On the camera head of a tunnel rover, a small gearmotor sticks out of one side and must be kept from mud and knocks. Dimensions are from the motor's axis on the head's flat side face.

- The motor is 12 mm across and stands out 10 mm.
- A hexagon M4 bolt head, 7 mm over its flats and 2.8 mm high, lies 7 mm forward and 12 mm up. It should be covered too.
- One M2.5 thread, 2.9 mm deep, is available 1 mm behind the axis and 11.5 mm up.
- The motor's 2 mm lead leaves forward from its side, 6.5 mm out from the head's face.
- The head's underside is 8 mm below the axis and takes the ground. This part must stay above it.
- The head's side face ends 8 mm behind the axis.
- The head drags past stones, so nothing should catch.
- One a year.

One rounded shell has to cover two things of different height, and only one is needed. Printing it from PA12 powder gives the free form without a mould.

The outside runs through four ellipses, from 25 × 29 mm at the head to 14 × 15 mm at the end, 12.5 mm out. Stones slide off it. Uncut, its back would reach 10.5 mm behind the axis, 2.5 mm past the head's face, and this lip would catch when the rover backs out. So the back is cut flat 7.6 mm behind the axis, which still leaves about 1.4 mm of wall beside the motor. The underside is cut flat 7.6 mm below the axis: 0.4 mm above the head's sole, with about 1.4 mm of wall left under the motor.

Inside, a 12.3 mm bore 10.5 mm deep takes the motor and leaves 2 mm over its end. A 9 mm pocket, 3.5 mm deep, clears the bolt head's corners. The ellipse 5 mm out is 26 × 29 mm, which leaves at least 1 mm of wall at the pocket's deep upper front edge; one of 24 × 27 mm would leave only about 0.5 mm, too thin for this print and for stones. The lead leaves in front, through a slot 4 mm wide that is open to the head's face. With a closed hole the cap couldn't be slid on: the lead stands out of the motor's side, and the bore clears the motor by only 0.15 mm all round. The slot is filled with silicone sealant round the lead once the cap is on, to keep mud out.

The screw's head is sunk in a 5 mm counterbore and bears on 3.3 mm of nylon, so an M2.5 × 6 uses 2.7 mm of the head's thread.

CAD program (build123d, mm):

```python
"""Swivel cap."""

from collections import namedtuple
from build123d import *

LEAD = 0.3  # lead-in on shaft ends and bores
PITCH = {2: 0.4, 2.5: 0.45, 3: 0.5, 4: 0.7, 5: 0.8, 6: 1, 8: 1.25}
CLEAR = {2: 2.2, 2.5: 2.9, 3: 3.4, 4: 4.5, 5: 5.5, 6: 6.6, 8: 9}
CORE = {2: 1.6, 2.5: 2.05, 3: 2.5, 4: 3.3, 5: 4.2, 6: 5, 8: 6.8}
ROD_GAP = 20
HEAD_Y = (-60, -30)
SWIVEL_X, SWIVEL_Z, SWIVEL_MOTOR_Y = -7, -32, -40
MICRO_D = 12
MICRO_L = 30
CAP_ROWS = [(0, 3, 5.5, 12.5, 14.5), (5, 2.5, 4.5, 13, 14.5), (10, 1.5, 2.5, 10, 11), (12.5, 0.5, 1, 7, 7.5)]  # depth, centre and half axes of the motor cap
CAP_SCREW_X, CAP_SCREW_Z, CAP_SEAT, CAP_SOLE = -1, 11.5, 3.3, -7.6  # from the swivel axis; the sole lies above the head's, which takes the ground
CAP_PORT_Y = -66.5
CAP_BACK = -7.6  # from the swivel axis; it ends short of the head's back, so that no lip catches
X = Vector(1, 0, 0)
Y = Vector(0, 1, 0)
UP = (Align.CENTER, Align.CENTER, Align.MIN)
CUT = Mode.SUBTRACT
Drilling = namedtuple("Drilling", "at along d depth how blind sink")


def holes(places, along, d, depth, how="drill", blind=False, sink=0):
    """Holes of one size: drilled, flat-bottomed, reamed, bored or tapped. Fitting holes get a lead-in."""
    return [Drilling(Vector(at), along, d, depth, how, blind, sink or (d + 2 * LEAD) * (how in ("ream", "bore"))) for at in places]


def drill(drillings):
    for hole in drillings:
        with Locations(Plane(hole.at, z_dir=hole.along)):
            Cylinder(hole.d / 2, hole.depth, align=UP, mode=CUT)
            if hole.blind and hole.how == "tap":
                Cylinder(CORE[hole.d] / 2, hole.depth + 2 * PITCH[hole.d], align=UP, mode=CUT)
            if hole.blind and hole.how == "ream":
                Cylinder(hole.d / 2 - 0.1, hole.depth + 1, align=UP, mode=CUT)
            if hole.sink:
                Cone(hole.sink / 2, hole.d / 2, (hole.sink - hole.d) / 2, align=UP, mode=CUT)


with BuildPart() as cap:
    for depth, x, z, half_x, half_z in CAP_ROWS:
        with BuildSketch(Plane.XZ.offset(depth)), Locations((x, z)):
            Ellipse(half_x, half_z)
    loft()
    split(bisect_by=Plane.XY.offset(CAP_SOLE))
    split(bisect_by=Plane.YZ.offset(CAP_BACK))
    room = MICRO_L - (SWIVEL_MOTOR_Y - HEAD_Y[0]) + 0.5
    drill(holes([(0, 0, 0)], -Y, MICRO_D + 0.3, room) + holes([(-SWIVEL_X, 0, -ROD_GAP - SWIVEL_Z)], -Y, 9, 3.5) + holes([(0, CAP_PORT_Y - HEAD_Y[0], 0)], X, 4, 2 * MICRO_D))
    Box(2 * MICRO_D, HEAD_Y[0] - CAP_PORT_Y, 4, align=(Align.MIN, Align.MAX, Align.CENTER), mode=CUT)  # opens the port to the head's face, so that the cap slides on over the lead
    drill(holes([(CAP_SCREW_X, 0, CAP_SCREW_Z)], -Y, CLEAR[2.5], CAP_SEAT) + holes([(CAP_SCREW_X, -CAP_SEAT, CAP_SCREW_Z)], -Y, 5, room))

result = cap.part
```
